Job: the large wheel of the first reduction in a servo's gear train. It takes the motor's drive and passes it to a steel pinion fixed in its centre.

With z = 0 at the wheel's lower face, the motor pinion has 9 teeth, module 0.3, 20°, profile shift +0.35, and stands 9.2 mm away, spanning z -0.1 to 1.3. The ratio is to be 5.8:1. The steel pinion in the centre has 10 teeth, module 0.3, shift +0.35. Its lower end is turned down to 3.2 mm over the teeth and is 0.9 mm long, from z -0.1; above that the full teeth begin.

The case floor lies at z -0.2 and the next wheel starts at z 1.2. The pocket round the wheel has a radius of 8.3 mm. The gear can rise 0.15 mm in use.

It carries 16 mN m at stall, at up to 1,950 rpm, greased. Yearly need: 20,000.

Height is scarce here: between floor and next wheel there is 1.4 mm, and the gear floats within it. The load allows a thin disc. 16 / 7.8 = 2 N at the teeth needs little face width, so the wheel is 0.8 mm thick and keeps 0.4 mm below its neighbour at rest.

Fifty-two teeth of module 0.3 give 5.78:1. A profile shift of -0.18 sets the 9.2 mm centres, and the tips reach 16.09 mm, 0.25 mm inside the pocket.

The centre hole is broached with ten teeth to match the pinion's stub. Its outer diameter is 3.14 mm, so the stub's tips bite by 0.03 mm a side while the flanks stay just free. Torque passes through the tooth form, not by friction on a rim this thin.

Brass C360 is turned from bar, broached and hobbed.

CAD program (build123d, mm):

```python
"""First wheel."""

import math
from collections import namedtuple
from build123d import *

Gear = namedtuple("Gear", "module teeth shift backlash")
PRESSURE_ANGLE, SHIFT = 20, 0.35
FULL, THIN = 0.02, 0.05  # taken off the teeth: a pair still runs with its centres 0.07 too close, where tips all but meet roots
PIN_CENTRES = 9.2


def pair(module, small, large, centres):
    """A pinion, shifted against undercut, and the wheel whose shift gives those centres."""
    return Gear(module, small, SHIFT, FULL), Gear(module, large, round(centres / module - (small + large) / 2 - SHIFT, 2), THIN)


MOTOR_PINION, WHEEL_1 = pair(0.3, 9, 52, PIN_CENTRES)  # module 0.3 is the finest hob
PINION_1, WHEEL_2 = pair(0.3, 10, 51, PIN_CENTRES)
WHEEL_1_W = 0.8
STUB_1_D = 3.2
STUB_PRESS, FLANK_PLAY = 0.06, 0.01  # a stub's tips bite like a straight knurl; its flanks are just free
GEAR_CHAMFER = 0.1


def pitch_d(gear):
    return gear.module * gear.teeth


def tip_d(gear):
    return pitch_d(gear) + 2 * gear.module * (1 + gear.shift)


def root_d(gear):
    return pitch_d(gear) - 2 * gear.module * (1.25 - gear.shift)


HOLLOW_2_D = 7.5
HOLLOW_2_H = 3.1
LOW = (Align.CENTER, Align.CENTER, Align.MIN)


def level(z):
    return Plane.XY.offset(z)


def polar(radius, angle):
    return radius * math.cos(angle), radius * math.sin(angle)


def half_tooth(gear, radius):
    """Half the angle, in radians, that an involute tooth takes up at that radius."""
    alpha = math.radians(PRESSURE_ANGLE)
    base = pitch_d(gear) / 2 * math.cos(alpha)
    roll = math.acos(base / max(radius, base))
    thickness = gear.module * (math.pi / 2 + 2 * gear.shift * math.tan(alpha)) - gear.backlash
    return thickness / pitch_d(gear) + math.tan(alpha) - alpha - math.tan(roll) + roll


def teeth(gear, outside=None):
    """The outline of a spur gear, with a tooth on +x."""
    root, tip, step = root_d(gear) / 2, (outside or tip_d(gear)) / 2, 2 * math.pi / gear.teeth
    start = max(root, pitch_d(gear) / 2 * math.cos(math.radians(PRESSURE_ANGLE)))
    radii = [start + (tip - start) * share for share in (0, 0.15, 0.5, 1)]
    foot, land = half_tooth(gear, root), half_tooth(gear, tip)
    with BuildLine(mode=Mode.PRIVATE) as tooth:
        for side in (-1, 1):
            Spline([polar(r, side * half_tooth(gear, r)) for r in radii])
            if start > root:
                Line(polar(root, side * foot), polar(start, side * foot))
        ThreePointArc(polar(tip, -land), (tip, 0), polar(tip, land))
        ThreePointArc(polar(root, foot), polar(root, step / 2), polar(root, step - foot))
    outline = Face(Wire([edge.rotate(Axis.Z, k * 360 / gear.teeth) for k in range(gear.teeth) for edge in tooth.edges()]))
    return outline if outline.normal_at().Z > 0 else -outline


def turned(profile):
    """A solid of revolution about z, from (diameter, z) corners."""
    with BuildPart(mode=Mode.PRIVATE) as solid:
        with BuildSketch(Plane.XZ):
            Polygon([(d / 2, z) for d, z in profile], align=None)
        revolve(axis=Axis.Z)
    return solid.part


def lower_edge(d, z, edge=GEAR_CHAMFER):
    """The two corners of a chamfer at the foot of a diameter."""
    return [(d - 2 * edge, z), (d, z + edge)]


def upper_edge(d, z, edge=GEAR_CHAMFER):
    return [(d, z - edge), (d - 2 * edge, z)]


def chamfered(d, z0, z1):
    return lower_edge(d, z0) + upper_edge(d, z1)


def cut_teeth(gear, z0, z1):
    """The gaps that the hob cuts between z0 and z1."""
    outline = teeth(gear)
    with BuildPart(mode=Mode.PRIVATE) as gaps:
        with BuildSketch(level(z0)):
            Circle(tip_d(gear) / 2 + gear.module)
            add(outline, mode=Mode.SUBTRACT)
        extrude(amount=z1 - z0)
    return gaps.part


def socket(pinion):
    """The teeth of the broached hole that takes a pinion's stub."""
    return pinion._replace(backlash=pinion.backlash - FLANK_PLAY)


gear = WHEEL_1
width = WHEEL_1_W
pinion = PINION_1
stub_d = STUB_1_D
hub = ()

height = max([width, *[z for _, z in hub]])
with BuildPart() as disc:
    add(turned([(0, 0), *chamfered(tip_d(gear), 0, width), *hub, (0, height)]))
    add(cut_teeth(gear, 0, width), mode=Mode.SUBTRACT)
    extrude(teeth(socket(pinion), stub_d - STUB_PRESS), amount=height, dir=(0, 0, 1), mode=Mode.SUBTRACT)
    if hub:
        Cylinder(HOLLOW_2_D / 2, HOLLOW_2_H, align=LOW, mode=Mode.SUBTRACT)

result = disc.part
```
